Lower shell of a classroom robot's controller. Datum: the case's centre, at the level of its lowest side holes; Z up.

It meets the top at Z = −5, on an outline of 88.6 × 85.6 mm with its corners cut by about 3 × 4 mm; the top's end walls are 2 mm thick. The case's sides are two separate panels, 2 mm thick, which slide into the top from below; this shell's rim keeps them in. It carries the main board, underside at Z = 14.5, thickness 1.6, with holes at (±24, ±32). There 2.2 × 9.5 mm screws come from below, through the board, into the top. A battery pack, 37.4 × 68 × 19 mm and 96 g, goes in from below. Its plug, at (−12, 29) under the board, must be reached by a finger once the pack is out. The cover is let in 1.8 mm, stands 0.6 mm proud, and is held by four captive 2.2 × 13 mm screws at (±23, ±22). They are waisted for 7 mm under the head and threaded over the last 6 mm. Their undone threads must lie free; the cover's own holes have room for 1.6 mm of them. Two speakers, 13 mm across, sit at X = ±32 and face down.

Keep above Z = −15, where the robot's frame begins. Year's need: 20,000.

The pack is the bulkiest thing in the case, so I build the base round a bay that rises inside it. The bay is 38.3 × 68.9 mm, with a 1.5 mm roof that ends 3 mm under the board. A hatch of 18 × 19 mm in the roof lets a finger reach the plug.

Four hollow columns carry the board at Z = 14.5. The screws sink into them from below and bear on 1.8 mm of floor, which leaves about 6 mm of thread for the top.

The cover's screws cut their thread only deep in their bosses; nearer the cover the hole is 2.6 mm wide for 4.6 mm. With the 1.6 mm in the cover that makes 6.2 mm, so an undone thread, 6 mm long, lies free there. A ring seats each speaker over three slots. The flanks slope inward to a flat bottom at Z = −11, and a lip at each end enters the top.

It is ABS, injection moulded, and everything draws up or down, so the tool needs no slides.

The model, in FreeCAD:

```python
"""Case base."""

import math
import FreeCAD as App
import Part
from FreeCAD import Vector

DRAFT, CORE_DRAFT = 0.7, 0.55
SOCKET_UNDER = 5
SMALL_SCREW = 2.5
SMALL_PILOT = 1.7
CASE_X = 44.3
CASE_Y = 42.8
CASE_SEAM = -5
CASE_BOTTOM = -11
CASE_WALL = 2
PORT_Z = 9.5
MAIN_BOARD_AT = PORT_Z + SOCKET_UNDER
HATCH_AT, HATCH = (-9.5, 23.5), (18, 19)  # a finger reaches the battery's plug through the bay's roof
CASE_SCREWS = [(x, y) for x in (-24, 24) for y in (-32, 32)]
BATTERY = (37.4, 68, 19)
COVER_SCREWS, COVER_T, BASE_FLAT = [(x, y) for x in (-23, 23) for y in (-22, 22)], 1.8, 29
COVER_PROUD = 0.6
CAPTIVE_L, CAPTIVE_WAIST = 13, (1.5, 7)
SPEAKER_X = 32
SPEAKER_D = 13
SPEAKER_AT = -4
UP = Vector(0, 0, 1)


def taper(height, angle=DRAFT):
    return abs(height) * math.tan(math.radians(angle))


def post(d, start, end, angle=DRAFT):
    """A round boss or hole along Z that is d across at its start, and narrows by its draft toward its end."""
    along = UP if end > start else -UP
    return Part.makeCone(d / 2, d / 2 - taper(end - start, angle), abs(end - start), Vector(0, 0, start), along)


def joined(arcs):
    """A closed wire of arcs, with a straight line from each to the next."""
    edges = []
    for arc, following in zip(arcs, arcs[1:] + arcs[:1]):
        line = Part.makeLine(arc.valueAt(arc.LastParameter), following.valueAt(following.FirstParameter))
        edges += [arc, line]
    return Part.Wire(edges)


def rectangle(wide, long, z, corner=0.0):
    x, y = wide / 2 - corner, long / 2 - corner
    corners = [Vector(x, -y, z), Vector(x, y, z), Vector(-x, y, z), Vector(-x, -y, z)]
    if not corner:
        return Part.makePolygon(corners + corners[:1])
    return joined([Part.makeCircle(corner, at, UP, a, a + 90) for at, a in zip(corners, (270, 0, 90, 180))])


def slab(wide, long, start, end, corner=0.0):
    """A rib, block or pocket along Z, of that size at its start, that narrows by its draft toward its end."""
    less = 2 * taper(end - start)
    return Part.makeLoft([rectangle(wide, long, start, corner), rectangle(wide - less, long - less, end, corner)], True, True)


def octagon(x, end, crown, y):
    return [(x, -end), (x, end), (crown, y), (-crown, y), (-x, end), (-x, -end), (-crown, -y), (crown, -y)]


def cover_plate(z, thick, more=0.0):
    wires = [rectangle(BATTERY[0] + 3.2 + more, BATTERY[1] + 3.6 + more, z, 2)]
    r = (7 + more) / 2
    for x, y in COVER_SCREWS:
        middle = x - math.copysign(3, x)
        wires.append(joined([
            Part.makeCircle(r, Vector(middle + 3, y, z), UP, -90, 90),
            Part.makeCircle(r, Vector(middle - 3, y, z), UP, 90, 270),
        ]))
    plates = [Part.Face(wire).extrude(Vector(0, 0, thick)) for wire in wires]
    return plates[0].multiFuse(plates[1:]).removeSplitter()


def base_body(*levels):
    """Lofted through levels of (z, half width, half length), with the top's cut corners."""
    wires = []
    for z, x, y in levels:
        points = [Vector(px, py, z) for px, py in octagon(x, y - 3.9, x - 2.7, y)]
        wires.append(Part.makePolygon(points + points[:1]))
    return Part.makeLoft(wires, True, True)


def base_room():
    return base_body((CASE_SEAM, CASE_X - 4.5, CASE_Y - CASE_WALL), (CASE_BOTTOM + COVER_T, BASE_FLAT, CASE_Y - 3.5))


def base_wells():
    """What opens downward: the battery bay, its cover's recess and the screws' wells."""
    ledge = CASE_BOTTOM + COVER_T
    wells = [slab(BATTERY[0] + 0.9, BATTERY[1] + 0.9, ledge, ledge + BATTERY[2] + 0.2, 1), cover_plate(CASE_BOTTOM, COVER_T, 0.3)]
    wells += [post(5.4, CASE_BOTTOM, MAIN_BOARD_AT - 1.8).translated(Vector(x, y, 0)) for x, y in CASE_SCREWS]
    # a cover screw's thread, once it is undone, lies free in the wider part of its hole and in the cover
    head = CASE_BOTTOM - COVER_PROUD
    return wells + [post(d, ledge, head + deep, CORE_DRAFT).translated(Vector(x, y, 0)) for x, y in COVER_SCREWS for d, deep in ((SMALL_SCREW + 0.1, CAPTIVE_WAIST[1]), (SMALL_PILOT + 0.18, CAPTIVE_L + 0.7))]


def speaker_slots():
    return [slab(6, 1.5, SPEAKER_AT, CASE_BOTTOM).translated(Vector(side * SPEAKER_X, y, 0)) for side in (-1, 1) for y in (-3, 0, 3)]


def speaker_rings():
    """A seat for each speaker, standing on the base's sloping floor."""
    ring = post(SPEAKER_D + 2.8, CASE_BOTTOM, SPEAKER_AT + 2)
    ring = ring.cut(post(SPEAKER_D - 1.6, SPEAKER_AT, CASE_BOTTOM))
    ring = ring.cut(Part.makeCylinder(SPEAKER_D / 2 + 0.1, 2, Vector(0, 0, SPEAKER_AT)))
    room = base_body((SPEAKER_AT + 3, CASE_X, CASE_Y), (CASE_SEAM - 0.6, CASE_X - 2.5, CASE_Y), (CASE_BOTTOM + 1, BASE_FLAT, CASE_Y))
    return [ring.translated(Vector(side * SPEAKER_X, 0, 0)).common(room) for side in (-1, 1)]


ledge = CASE_BOTTOM + COVER_T
roof = ledge + BATTERY[2] + 1.7
base = base_body((CASE_SEAM, CASE_X, CASE_Y), (CASE_SEAM - 1.2, CASE_X - 0.4, CASE_Y - 0.4), (CASE_BOTTOM, BASE_FLAT + 0.5, CASE_Y - 2))
base = base.cut(base_room())
base = base.fuse(slab(BATTERY[0] + 4.1, BATTERY[1] + 4.1, ledge - 0.1, roof, 2.4))
base = base.fuse(cover_plate(ledge - 0.1, 1.7, 3)).removeSplitter()
for x, y in COVER_SCREWS:
    base = base.fuse(post(5.8, ledge, CASE_BOTTOM - COVER_PROUD + CAPTIVE_L + 2).translated(Vector(x, y, 0)))
for x, y in CASE_SCREWS:
    base = base.fuse(post(8.4, ledge - 0.1, MAIN_BOARD_AT).translated(Vector(x, y, 0)))
    base = base.cut(Part.makeCylinder(SMALL_SCREW / 2, MAIN_BOARD_AT - CASE_BOTTOM + 2, Vector(x, y, CASE_BOTTOM - 1)))
# a lip at each end enters the top
for side in (-1, 1):
    lip = slab(2 * BASE_FLAT - 6, 1.5, ledge - 0.1, CASE_SEAM + 2)
    base = base.fuse(lip.translated(Vector(0, side * (CASE_Y - CASE_WALL - 0.85), 0)))
for ring in speaker_rings():
    base = base.fuse(ring)
base = base.removeSplitter()
for slot in speaker_slots():
    base = base.cut(slot)
base = base.cut(Part.makeBox(HATCH[0], HATCH[1], 4, Vector(HATCH_AT[0] - HATCH[0] / 2, HATCH_AT[1] - HATCH[1] / 2, roof - 2)))
for well in base_wells():
    base = base.cut(well)

result = base.removeSplitter()
Part.show(result)
```
